A robot's front shell comes in two welded halves, left and right, around the rail. This part is the level floor inside a half, and the half hangs on it. x counts from the swivel axis, y from the rail's middle.

- End walls of 1.5 mm aluminium sheet, inner faces at x = ±180.5; welded.
- A curved side wall stands on it only from x = ±132 to the ends, and runs from 89 to 118 mm out there; welded.
- The halves must not touch at the middle.
- Two M4 posts, hexagons 7 mm across flats, carry it from below, at (-140, 74) and (76, 54). Welding may leave the half 1.5 mm out of place.
- Belt, posts and cables pass up through it from x = -75 to 46, out to y = 103.
- About 2 kg to carry.
- 120 a year, for both sides.

A flat blank does it: 361 mm long to fit between the end walls, in the same 1.5 mm 5052 as they are, so it welds evenly.

It starts 1 mm from the middle, which leaves a 2 mm seam between the halves. It reaches 126 mm out, so the curved wall has floor under its whole foot, even at the ends.

The opening runs from x = -88 to 50 and out to 110 mm, and is open toward the seam. The half can therefore slide in sideways past the posts and belt. Its corners have a 6 mm radius.

The two mounting holes are 7.5 mm. Around an M4 screw that allows 1.75 mm any way, more than the welding strays; a thick 12 mm washer still covers the hole. The halves are lined up first and tightened last.

Under the floor, a second 12 mm washer, 1.6 mm thick, lies on each post. A post is 7 mm across flats and 8.1 mm across corners, so in a 7.5 mm hole only its corners would catch, by 0.3 mm, and the floor could slip down over it. The washer reaches 0.5 mm past the hole's edge even when the half sits 1.75 mm off. It is glued to the post, with a screw to centre it while the glue sets, so the half can't push it off as it slides in. The posts' designer is asked to make them 13.4 mm long instead of 15 mm, which keeps the floor's height. An M4 x 10 screw then still reaches 5.3 mm into the post.

Nothing is bent or countersunk, so the same blank turned over serves the other half. Edges are brushed, and it is powder coated after welding.

CAD program (CadQuery, mm):

```python
"""Channel floor of one half. The other half's is the same piece, turned over."""

import cadquery as cq

WINDOW_R = 6  # in the corners of windows and pockets
SHEET = 1.5
SEAM = 1
FLOAT_HOLE = 7.5  # between two 12 mm washers; a post alone could slip through
FRONT_HALF = 182
HOOD_Y = 108
FLOOR_Y = 126
FLOOR_GAP = (-88, 50)
SHELL_FEET = [(-140, 74), (76, 54)]


def window(x0, x1, y0, y1, start, end, radius=WINDOW_R):
    """A rectangle with rounded corners, between two heights."""
    return (
        cq.Workplane("XY")
        .box(x1 - x0, y1 - y0, end - start, centered=False)
        .edges("|Z")
        .fillet(radius)
        .translate((x0, y0, start))
    )


holes = (
    cq.Workplane("XY")
    .pushPoints(SHELL_FEET)
    .circle(FLOAT_HOLE / 2)
    .extrude(SHEET, both=True)
)

floor = (
    cq.Workplane("XY")
    .box(2 * (FRONT_HALF - SHEET), FLOOR_Y - SEAM, SHEET, centered=(True, False, True))
    .translate((0, SEAM, 0))
    .cut(window(*FLOOR_GAP, -10, HOOD_Y + 2, -SHEET, SHEET))
    .cut(holes)
)

result = floor
```
